- Lamination for the rotor of an eight-pole servo motor: 120 in each motor, glued into three packs of 40.
- Each pack holds eight ferrite blocks, 11 by 18 by 19.8 mm, magnetised across the 11 mm. They should feed the poles from both sides and lose little flux inward.
- Shaft seat: 26 mm. Stator bore: 72 mm.
- Four 4 mm rods, 28.5 mm from the axis and 90° apart, run through all packs and carry the torque, 11 N m at peak.
- To cancel cogging, the packs stand at −5°, 0° and +5° to the rods. One sheet must serve all three.
- 4,000 rpm, about 105 °C.
- 360,000 a year.

Blocks set like spokes give each pole two faces of 18 mm. The iron between them is one piece with a hub, so the poles run true without loose segments. I stamp it from coated 0.5 mm M400-50A in a progressive die.

Each pole stands on a spoke only 0.6 mm wide. So thin a spoke saturates and lets little flux escape inward. It is still strong enough: at 4,000 rpm a pole and its magnets pull with about 600 N on 0.6 × 60 mm, or 17 MPa. Lips 1.2 mm wide keep the magnets from flying out.

There are eight rod holes of 4.1 mm. Four lie on pole centres and serve the middle pack. Four lie 5° off centre and serve the outer packs, one of them turned over.

The poles are crowned to a 22 mm radius for a sine-shaped field. At the crowns the rotor is 71 mm across, with 0.5 mm of air.

The part in CadQuery (millimetres):

```python
"""Rotor sheet. Eight poles on spokes round a hub. The middle pack hangs on the holes in the middle of four poles; the outer packs, one turned over, on the offset ones."""

from math import cos, pi, radians, sin, sqrt, tan
import cadquery as cq

SHEET_T = 0.5
SLOTS = 24
ROTOR_D, POLES, CROWN_R = 71, 8, 22  # crowned poles give a sine-shaped field
SKEW = 360 / SLOTS / 3
MAGNET_W = 11
MAGNET_H = 18
MAGNET_AT = 15.5
GLUE = 0.05
POCKET_AT, SPOKE_W, SPOKE_END, NIB_W, POLE_LIP, PUNCH_R = 14.5, 0.6, 17.5, 1.6, 1.2, 0.25  # the spokes are so thin that they saturate
RODS = 4
ROD_R = 28.5
ROD_HOLE = 4.1
ROTOR_SEAT_D = 26
SLIP = 0.03


def polar(r, angle):
    return r * cos(radians(angle)), r * sin(radians(angle))


def spoke_side(x):
    """Half the width of a magnet's pocket between two spokes."""
    return x * tan(pi / POLES) - SPOKE_W / 2 / cos(pi / POLES)


def magnet_pocket():
    """A pocket about +x: a nib under the magnet, two lips over it, and open to the air gap between them."""
    side, top, out = MAGNET_W / 2 + GLUE, MAGNET_AT + MAGNET_H + GLUE, ROTOR_D / 2 + 1
    half = [(MAGNET_AT - GLUE, NIB_W / 2), (POCKET_AT, NIB_W / 2 + 0.3), (POCKET_AT, spoke_side(POCKET_AT)), (SPOKE_END, spoke_side(SPOKE_END)), (SPOKE_END + 1, side),
            (top, side), (top, side - POLE_LIP), (out, side - POLE_LIP)]
    points = [(x, -y) for x, y in half] + half[::-1]
    return cq.Workplane("XY").polyline(points).close().extrude(SHEET_T).edges("|Z").fillet(PUNCH_R)


def crowned_outline():
    """Each pole's crown is an arc; the valleys between them fall in the mouths of the pockets."""
    centre = ROTOR_D / 2 - CROWN_R
    valley = centre * cos(pi / POLES) + sqrt(CROWN_R**2 - (centre * sin(pi / POLES)) ** 2)
    shape = cq.Workplane("XY").moveTo(*polar(valley, -180 / POLES))
    for k in range(POLES):
        angle = k * 360 / POLES
        shape = shape.threePointArc(polar(ROTOR_D / 2, angle), polar(valley, angle + 180 / POLES))
    return shape.close()


ROTOR_BORE = ROTOR_SEAT_D + SLIP
SKEW_TURN = 360 / POLES + SKEW
ROD_HOLES = [polar(ROD_R, start + k * 360 / RODS) for start in (0, SKEW_TURN) for k in range(RODS)]

sheet = (
    crowned_outline()
    .extrude(SHEET_T)
    .cut(cq.Workplane("XY").circle(ROTOR_BORE / 2).extrude(SHEET_T))
    .cut(cq.Workplane("XY").pushPoints(ROD_HOLES).circle(ROD_HOLE / 2).extrude(SHEET_T))
)
pocket = magnet_pocket()
for k in range(POLES):
    sheet = sheet.cut(pocket.rotate((0, 0, 0), (0, 0, 1), (k + 0.5) * 360 / POLES))

result = sheet
```
